Four of these a year support a spacecraft's rim on a welded steel stand. From the stand's centre, the beam below spans 485 to 545 mm with a flat top; the pad lies across it, turned 3° from square. The rim's flat underside reaches from 436 to 500 mm and should lie 10 to 15 mm above the beam. On two of the four, an M10 bolt, 20 mm long, comes down through the 10 mm rim at 480 mm radius and must be held here. Each of the four may carry 330 N downward. The stand is used indoors.

The bolt's axis falls about 6 mm inside the beam's inner face, so the beam itself can't hold it. The pad has to reach inward past the beam and carry the thread.

I make it 80 mm long, from 464 to 544 mm. That gives the rim 36 mm of bearing and still covers nearly the whole beam for welding. It is 62 mm wide. At 12 mm thick it takes the bolt's remaining 10 mm, one diameter of thread, and the tip doesn't come out below.

It is S235 plate, laser cut with 3 mm corner radii. The M10 hole sits 16 mm from the inner end. It is drilled and tapped from a template after welding, because weld shrinkage would pull finished holes off the rim's bolt circle.

The model, in CadQuery:

```python
"""Long pad. Its inner end is y = 0, 464 mm from the stand's centre, and -y points outward; z = 0 is its underside, on the beam."""

import cadquery as cq

RIM_PCD = 960
PAD_W = 62
LONG_PAD_L = 80
PAD_T = 12
PAD_INNER = 464
PAD_THREAD = 10  # tap (through)

result = (
    cq.Workplane("XY")
    .center(0, -LONG_PAD_L / 2)
    .rect(PAD_W, LONG_PAD_L)
    .extrude(PAD_T)
    .edges("|Z")
    .fillet(3)
    .faces(">Z")
    .workplane(origin=(0, PAD_INNER - RIM_PCD / 2, PAD_T))
    .hole(PAD_THREAD)
)
```
